Something must keep a lifting fork's top from sliding sideways on its scissor arms. It sits on a steel pin of 16, between the arm's outer face and the inner face of a rail, which are 13 apart. The rail is part of the top.

The arm turns on the pin through 58 degrees at each lift, while the rail stands still on it. A bush of 16 x 18 lies flush in the arm, and the chamfers of bush and seat leave a groove in the arm's face, from 17.4 to 19 across. Behind the arm, a retaining ring on the pin keeps it from sliding off. Leave at least 0.5 of play in all, so that nothing binds when the welded rails stray.

A pallet that shifts can press on one of these with 500 N along the pin. A steel sheet lies 16 above the pin's axis. The place is dusty and can't be greased once the fork is closed. We use 3,200 a year.

One face of this ring always rubs, dry, so I make it of acetal, which slides on steel without grease. A steel ring would need a lining.

It is turned from bar and 12.3 long, which leaves 0.7 of play in the 13 gap. The bore is 16.2, loose on the pin, so the ring is free to turn with either neighbour.

The outside is 22. That gives an end face of about 154 mm² inside its small chamfers. The groove in the arm's face leaves about 109 mm² of it to bear, and 500 N makes 4.6 MPa there, light for acetal. It also keeps 5 clear of the sheet above. Both ends are alike, so it can't be put on the wrong way round.

The part in OpenSCAD (millimetres):

```openscad
// Head spacer.
// With the pivot pin's retaining ring, it ties the fork's top to the inner arm sideways.

$fn = 96;

CHEEK_IN = 66;
ARM_T = 10;
INNER_Y = 48;
INNER_OUT = INNER_Y + ARM_T / 2;
PIN_D = 16;
END_PLAY = 0.5;

SPACER_Y = INNER_OUT + 0.2;

module spacer(length) {
    a = PIN_D / 2 + 0.1;
    rotate_extrude()
        polygon([
            [a, 0], [10.7, 0], [11, 0.3],
            [11, length - 0.3], [10.7, length], [a, length]
        ]);
}

spacer(CHEEK_IN - END_PLAY - SPACER_Y);
```
